Wanted: a part that keeps a small sheet door flat and holds its hinge screws.
- Door: 1.9 mm sheet in an opening nominally 335 mm wide and 308 mm high; wall and door each stand back 1.5 mm from that line. Datum: the opening's lower corner on the hinge side. The part sits on the door's inner face.
- Hinges: centred 60 and 247 mm up. Each has three M5 x 10 screws at 26 mm pitch, 21 mm in from the hinge edge, which first pass 2.5 mm of hinge and the sheet.
- Lock: at 282 mm across, 153 mm up. Its nut needs a radius of 16 mm on the sheet, and its cam turns 6.76 mm behind the door's outer face.
- Door frame: behind the sheet, it reaches 10 mm into the opening at the top, bottom and lock side.
- Load: the door's own weight and a hand pulling at the lock.
- 80 a year, outdoors.

A flat ring does both jobs with one cut. The cam passes 6.76 mm behind the outer face, and that sets the ring's thickness. Sheet and a 4.76 mm ring together would take 6.66 mm, which leaves 0.1 mm on bare metal. That is too little: some 0.07 mm of paint on the door's outer face and as much on the ring make it 6.8 mm, and the cam would rub. So the ring is 4 mm plate. Sheet, ring and paint then take 6.04 mm, which leaves the cam 0.7 mm, and the M5 screws get five turns of thread, which the 1.9 mm sheet could not give.

The ring's outer edge lies 14 mm inside the opening on three sides, 4 mm clear of the door frame. On the hinge side it comes out to 9 mm. The strip there is 25 mm wide, with the tapped holes close to its middle; the other three are 20 mm. At the lock, the inner edge stays 19 mm from the centre, so the nut still sits on the sheet.

I laser-cut it from S235, tap the six holes and weld it to the door before coating. No bends are needed.

The part in build123d (millimetres):

```python
"""Rear door stiffener. The opening's lower corner on the hinge side lies at x = 43, y = 680; z = 0 is the middle of the plate."""

import math
from functools import cache
from build123d import *

def grid(xs, ys):
    return [(x, y) for x in xs for y in ys]


Z = Vector(0, 0, 1)
T4 = 4  # plate; it leaves the lock's cam 0.7 over the paint
REAR_DOOR = [(43, 680), (43, 988), (378, 988), (378, 680)]
REAR_HINGES = (740, 927)
HINGE_HOLES = grid([21], (-26, 0, 26))


def outline(points, mode=Mode.ADD):
    """Sketches a polygon; a third number rounds that corner."""
    edges, ends = [], []
    for before, (x, y, *radius), after in zip(points[-1:] + points[:-1], points, points[1:] + points[:1]):
        p = Vector(x, y)
        a, b = (Vector(*before[:2]) - p).normalized(), (Vector(*after[:2]) - p).normalized()
        half = math.radians(a.get_angle(b)) / 2
        leg = radius[0] / math.tan(half) if radius else 0
        ends.append((p + a * leg, p + b * leg))
        if radius:
            edges.append(Edge.make_three_point_arc(p + a * leg, p + (a + b).normalized() * radius[0] * (1 / math.sin(half) - 1), p + b * leg))
    edges += [Edge.make_line(a[1], b[0]) for a, b in zip(ends, ends[1:] + ends[:1]) if (a[1] - b[0]).length > 1e-6]
    add(Face(Wire(edges)), mode=mode)


def holes(diameter, points):
    with Locations(*points):
        Circle(diameter / 2, mode=Mode.SUBTRACT)


def inset(points, by):
    """A polygon with its edges moved inward: all by one size, or each (the one that starts at that point) by its own."""
    points = [Vector(*p) for p in points]
    by = by if isinstance(by, (list, tuple)) else [by] * len(points)
    pairs = list(zip(points, points[1:] + points[:1]))
    turn = math.copysign(1, sum(a.cross(b).Z for a, b in pairs))
    inward = [Z.cross(b - a).normalized() * turn for a, b in pairs]
    moved = []
    for k, p in enumerate(points):
        m, n = inward[k - 1], inward[k]
        moved.append((p.X + (by[k - 1] * n.Y - by[k] * m.Y) / m.cross(n).Z, p.Y + (by[k] * m.X - by[k - 1] * n.X) / m.cross(n).Z))
    return moved


def hinge_holes(u, levels, leaf):
    """Screw holes of the leaves on the door (leaf 1) or on the wall (leaf -1)."""
    return [(u + leaf * du, v + dv) for v in levels for du, dv in HINGE_HOLES]


def door_stiffener(door, hinges):
    with BuildPart() as stiffener:
        with BuildSketch():
            outline([(*p, 5) for p in inset(door, [9, 14, 14, 14])])
            outline([(*p, 5) for p in inset(door, 34)], Mode.SUBTRACT)
            holes(5, hinge_holes(door[0][0], hinges, 1))
        extrude(amount=T4 / 2, both=True)
    return stiffener.part


@cache
def make_rear_door_stiffener():
    return door_stiffener(REAR_DOOR, REAR_HINGES)


result = make_rear_door_stiffener()
```
